Base of a disc launcher, bolted over a robot's mast; one a year. Tracks lie on top, so no beam or mast bolt may stand proud. Hanging pushes the mast's head sideways with 100 N. Keep it light.

Datum: high edge y = 0; x/y in mm. Parts reach x −392 to 400, y 592.
- Beams, M6: x −215.9, 241.3; y 46.1, 300.1, 528.7.
- Mast, M6: x −61.3, −9.6, 77.9, 115.3; y 254.9, 280.3.
- Motor, 63.5 across, through 10/110; plate screws ±45/±58 from there.
- Feeder, 28 across, through 312/455; M6 353/442.3, 353/467.7; 8 mm pin 259.4/441.7; leads down near 300/550.
- 4 mm screws from above: −148/55, −126.8/189, 200/268, −271/55, −233.4/250.5, 200/391, 175/164, 360/164.
- From below: −370.1/117.9, −356.9/209.6, −243.5/393.4, −54.8/484.7, 173/490, −382/19, 128/21, 135/77, 352.6/349.6, 371.4/352.3.

Some forty fixings meet on one plane, and many are wood screws, so I use a plywood sheet, routed flat. At 813 × 610 mm it reaches past every part that stands on it.

A thickness of 18 mm gives the screws from above 15 mm of pilot hole without breaking through, and lets the 8 mm pin sit 15 mm deep. The beam and mast bolts are countersunk on top, so the tracks lie flat. The screws from below are countersunk underneath.

The motor passes through a 66 mm hole and the feeder through a 32 mm one.

To save weight I cut four windows where nothing is fixed, the largest 322 × 155 mm. Together they remove about 92,000 mm² × 18 mm, or 1.1 kg at 650 kg/m³. Their corners have radii of 20 or 30 mm. The feeder's leads go down through the window at its back corner.

The part in FreeCAD (millimetres):

```python
"""Deck."""

import math
import FreeCAD as App
import Part
from FreeCAD import Vector

INCH = 25.4
X = Vector(1, 0, 0)
Y = Vector(0, 1, 0)
Z = Vector(0, 0, 1)
BOLT_HOLE = 6.6
BOLT_SINK = 13.44  # ISO 10642 M6
WOOD_HOLE, WOOD_PILOT, WOOD_SINK = 4.2, 2.8, 8
PAN_PILOT = 3
PITCH = INCH
CHANNEL_H = 31.75
CHANNEL_W = 25.4
HOLE_LINE = CHANNEL_W / 2
CHASSIS_W = 23 * PITCH
OUTER_Y = CHASSIS_W / 2 - HOLE_LINE
WHEEL_D = 6 * INCH
DROP = 2  # the middle axle lies lower, so that the robot turns easily
RAIL_Z = WHEEL_D / 2 + DROP / 2
RAIL_TOP = RAIL_Z + CHANNEL_H / 2
MAST_X, MAST_Y, MAST_HALF = 27, 0, 5 * PITCH
MAST_IN = MAST_HALF - CHANNEL_W / 2
HEAD_BOLT_OUT = 26
SHEAVE_BEARING = (12.7, 28.575, 7.94)
SHEAVE_W = SHEAVE_BEARING[2]
SHEAVE_GAP = 6.35
SHEAVE_STEP = SHEAVE_W + SHEAVE_GAP
SHEAVE_AXLE_L = 2 * SHEAVE_STEP + SHEAVE_GAP + 0.6
WINCH_Y = -41
PLATE_BOLTS = [(MAST_Y - WINCH_Y, k * PITCH / 2) for k in (-1, 1)]
POST_X = (-8 * PITCH, 9 * PITCH)
PIVOT_Z = RAIL_TOP + 29.5 * PITCH
RAFTER_START, RAFTER_BOLTS, PIVOT_HOLE = 8, (1.5, 11.5, 20.5), 21.5  # holes counted along the rafter
SLOPE, DECK_T, DECK_L, DECK_W = 10, 18, 32 * INCH, 24 * INCH
DISC_D, PINCH = 279, 10
FLY_X = 10
FLY_Y = 110
TYRE_D = 200
WALL_R = TYRE_D / 2 + DISC_D - PINCH
WALL_T = 1.52
WOOD_BLOCK = (19, 38)
BLOCK_SCREW = 12
WALL_BLOCK_ANGLES, ENTRY_BLOCK_X, EXIT_BLOCK_Y = (177, 163, 130, 98), 185, 31
PLATE_POSTS = [(128, 21), (135, 77)]
EXIT_T = 12
TRACK_SCREW_R = (158, 281)
TRACK_SCREW_ANGLE = 150
PACKER_X = 200
DECK_WINDOWS = [(-150, 172, 305, 460, 30), (-185, 205, 522, 585, 20), (280, 392, 205, 315, 20), (280, 392, 522, 585, 20)]
GUIDE_W = 40
GUIDE_SCREW_X = (175, 360)
FLY_MOTOR_HOLE = 66
FLY_PLATE_HOLES = [(u, v) for u in (-45, 45) for v in (-58, 58)]
HOPPER_BORE = 290
HOPPER_T = 3
HOPPER_Y = FLY_Y + WALL_R - HOPPER_BORE / 2 - HOPPER_T - 2
FEED_X, FEED_Y, FEED_REST, FEED_SWING, FEED_HOLE = 312, 455, 5, 55, 32
ARM_L = 145
ARM_HUB_R = 13
ARM_TIP_R = 8
OVERRUN = 5
BUMPER_T = 3
BUFFER_D = 16
STOP_PIN_D = 8
STOP_PIN_SUNK = 15
STOP_PIN_ALONG = 50
BACK_STOP_ALONG = 110
BACK_STOP_SCREWS = [(k * WOOD_BLOCK[0] / 2, 0) for k in (-1, 1)]


def polar(radius, angle, centre=(0, 0)):
    return centre[0] + radius * math.cos(math.radians(angle)), centre[1] + radius * math.sin(math.radians(angle))


def at(x, y, angle=0):
    """The place at a point of the deck, turned about z."""
    return App.Placement(Vector(x, y, 0), App.Rotation(Z, angle))


def spot_on(place, u, v):
    """The x and y of a point given in the frame of a place."""
    point = place.multVec(Vector(u, v, 0))
    return point.x, point.y


def flat(spots, z=0):
    return [Vector(u, v, z) for u, v in spots]


PIVOT_ON_DECK = Vector(0, RAFTER_START + PIVOT_HOLE * PITCH, -DECK_T - CHANNEL_H / 2)
TILT = App.Rotation(X, -SLOPE)
DECK = App.Placement(Vector(0, OUTER_Y, PIVOT_Z) - TILT.multVec(PIVOT_ON_DECK), TILT)
DECK_UP, DECK_BACK = TILT.multVec(Z), TILT.multVec(Y)
MAST_UNDER_DECK = (MAST_Y - DECK.Base.y + DECK_T * DECK_UP.y) / DECK_BACK.y
FLY = (FLY_X, FLY_Y)
RAFTER_X = (POST_X[0] - HOLE_LINE, POST_X[1] + HOLE_LINE)
DECK_RAFTER_BOLTS = [(x, RAFTER_START + k * PITCH) for x in RAFTER_X for k in RAFTER_BOLTS]
DECK_MAST_BOLTS = [(MAST_X + s * (MAST_IN - HEAD_BOLT_OUT), MAST_UNDER_DECK + k * PITCH / 2) for s in (-1, 1) for k in (-1, 1)]
CHEEK_X = [MAST_X + (SHEAVE_STEP + s * SHEAVE_AXLE_L) / 2 for s in (-1, 1)]
DECK_CHEEK_BOLTS = [(x + s * HEAD_BOLT_OUT, MAST_UNDER_DECK + k * PITCH / 2) for s, x in zip((-1, 1), CHEEK_X) for k in (-1, 1)]
ARM_LEAN = math.degrees(math.asin((ARM_HUB_R - ARM_TIP_R) / ARM_L))
FEED_AT_REST = at(FEED_X, FEED_Y, FEED_REST)
STOP_PIN = FEED_AT_REST * at(0, 0, -180 - FEED_SWING - OVERRUN + ARM_LEAN) * at(ARM_HUB_R + BUFFER_D / 2, STOP_PIN_ALONG)
BACK_STOP = FEED_AT_REST * at(0, 0, OVERRUN - ARM_LEAN) * at(ARM_HUB_R + BUMPER_T + WOOD_BLOCK[1] / 2, -BACK_STOP_ALONG)
DECK_STOP_SCREWS = [spot_on(BACK_STOP, *spot) for spot in BACK_STOP_SCREWS]
DECK_FEED_BOLTS = [(FEED_X + u, FEED_Y + v) for u, v in PLATE_BOLTS]
DECK_FLY_SCREWS = [(FLY_X + u, FLY_Y + v) for u, v in FLY_PLATE_HOLES]
TRACK_SCREWS = [[(FLY_X - r, 55), polar(r, TRACK_SCREW_ANGLE, FLY), (PACKER_X, FLY_Y + r)] for r in TRACK_SCREW_R]
GUIDE_Y = HOPPER_Y - HOPPER_BORE / 2 - GUIDE_W / 2
GUIDE_SCREWS = [(x, GUIDE_Y) for x in GUIDE_SCREW_X]
WALL_BLOCKS = [at(FLY_X, FLY_Y, angle) * at(WALL_R + WALL_T, 0) for angle in WALL_BLOCK_ANGLES]
WALL_BLOCKS.append(at(ENTRY_BLOCK_X, FLY_Y + WALL_R + WALL_T, 90))
EXIT_BRACKET = at(FLY_X - WALL_R - WALL_T, EXIT_BLOCK_Y, 180)
EXIT_BLOCK = EXIT_BRACKET * at(EXIT_T, 0)
BLOCK_SCREWS = [spot_on(block, WOOD_BLOCK[0] / 2, BLOCK_SCREW) for block in [*WALL_BLOCKS, EXIT_BLOCK]] + PLATE_POSTS


def holes(d, depth, mouths, out=Z):
    """Holes from the points of a face that looks toward out."""
    return [Part.makeCylinder(d / 2, depth, mouth, out * -1) for mouth in mouths]


def sunk_holes(d, depth, sink, mouths, out=Z):
    sinks = [Part.makeCone(sink / 2, 0, sink / 2, mouth, out * -1) for mouth in mouths]
    return holes(d, depth, mouths, out) + sinks


def panel(x0, x1, y0, y1, radius=0):
    """A board as thick as the deck, with its top at z = 0."""
    board = Part.makeBox(x1 - x0, y1 - y0, DECK_T, Vector(x0, y0, -DECK_T))
    if radius:
        upright = [e for e in board.Edges if e.BoundBox.ZLength > DECK_T / 2]
        board = board.makeFillet(radius, upright)
    return board


piece = panel(FLY_X - DECK_L / 2, FLY_X + DECK_L / 2, 0, DECK_W)
piece = piece.cut([panel(*window) for window in DECK_WINDOWS])
piece = piece.cut(
    holes(FLY_MOTOR_HOLE, DECK_T, flat([FLY]))
    + holes(FEED_HOLE, DECK_T, [Vector(FEED_X, FEED_Y, 0)])
    + holes(STOP_PIN_D + 0.1, STOP_PIN_SUNK, [STOP_PIN.Base])
)
piece = piece.cut(sunk_holes(BOLT_HOLE, DECK_T, BOLT_SINK, flat(DECK_RAFTER_BOLTS + DECK_MAST_BOLTS + DECK_CHEEK_BOLTS)))
piece = piece.cut(
    holes(BOLT_HOLE, DECK_T, flat(DECK_FEED_BOLTS))
    + holes(PAN_PILOT, 15, flat(DECK_FLY_SCREWS))
    + holes(WOOD_PILOT, 15, flat(TRACK_SCREWS[0] + TRACK_SCREWS[1]) + flat(GUIDE_SCREWS))
)
piece = piece.cut(sunk_holes(WOOD_HOLE, DECK_T, WOOD_SINK, flat(BLOCK_SCREWS + DECK_STOP_SCREWS, -DECK_T), Z * -1))

result = piece
Part.show(result)
```
